A micro servo tilts a drone's camera through a link, and this crank sits on the servo's shaft, whose key is 2.48 mm square with one corner cut, 1.7 mm long. The lever at the camera is 3.6 mm long and the camera must follow the shaft one to one; the link's eye is 1.4 mm thick with a 1.7 mm bore, the crank works from 45° to 135° to the link, and it points square to a flat of the key, with the cut corner 135° clockwise from it, seen from the link's side. The servo can give 20 N mm at its peak, a ceiling lies 5.8 mm above the shaft, and 100,000 are needed a year.

One to one means a crank as long as the camera's lever, so the pin stands 3.6 mm from the shaft. Acetal lets the link turn on it without grease, and moulding makes pin and crank in one.

The square hole measures 2.4 mm. It grips the 2.48 mm key by 0.08 mm, which leaves no play, and a 0.3 mm chamfer starts it. The cut corner allows only one position. Round the key's corners the 5.4 mm hub keeps 1 mm of wall.

The pin is 1.6 mm thick and 1.6 mm long. At 45° the peak torque loads it with 20 / (3.6 × sin 45°) = 7.9 N. Acting 0.8 mm from its root, that bends it with 16 MPa, which acetal carries. The arm is 3 mm wide, so its end passes 0.7 mm under the ceiling.

CAD program (CadQuery, mm):

```python
"""Tilt crank. On the servo's shaft."""

import cadquery as cq

PLAY = 0.2
LEAD_IN = 0.3
SQUARE = 2.4
CRANK_R = 3.6
CRANK_T = 1.7
CRANK_PIN = 1.6
CRANK_W = 3
LINK_T = 1.4


def drive_key(size):
    """A square with one corner cut, so that the crank fits one way only."""
    half = size / 2
    return [(half, half), (-half, half), (-half, 0.7 - half), (0.7 - half, -half), (half, -half)]


arm = cq.Workplane("XY").center(CRANK_R / 2, 0).slot2D(CRANK_R + CRANK_W, CRANK_W).extrude(CRANK_T)
key = cq.Workplane("XY").polyline(drive_key(SQUARE)).close().extrude(CRANK_T)
pin = (
    cq.Workplane("XY", origin=(CRANK_R, 0, CRANK_T))
    .circle(CRANK_PIN / 2)
    .extrude(LINK_T + PLAY)
    .faces(">Z")
    .edges()
    .chamfer(LEAD_IN)
)

crank = (
    cq.Workplane("XY")
    .circle(2.7)
    .extrude(CRANK_T)
    .union(arm)
    .cut(key)
    .faces("<Z")
    .edges(cq.selectors.BoxSelector((-SQUARE / 2 - 0.1, -SQUARE / 2 - 0.1, -0.1), (SQUARE / 2 + 0.1, SQUARE / 2 + 0.1, 0.1), boundingbox=True))
    .chamfer(LEAD_IN)
    .union(pin)
)

result = crank
```
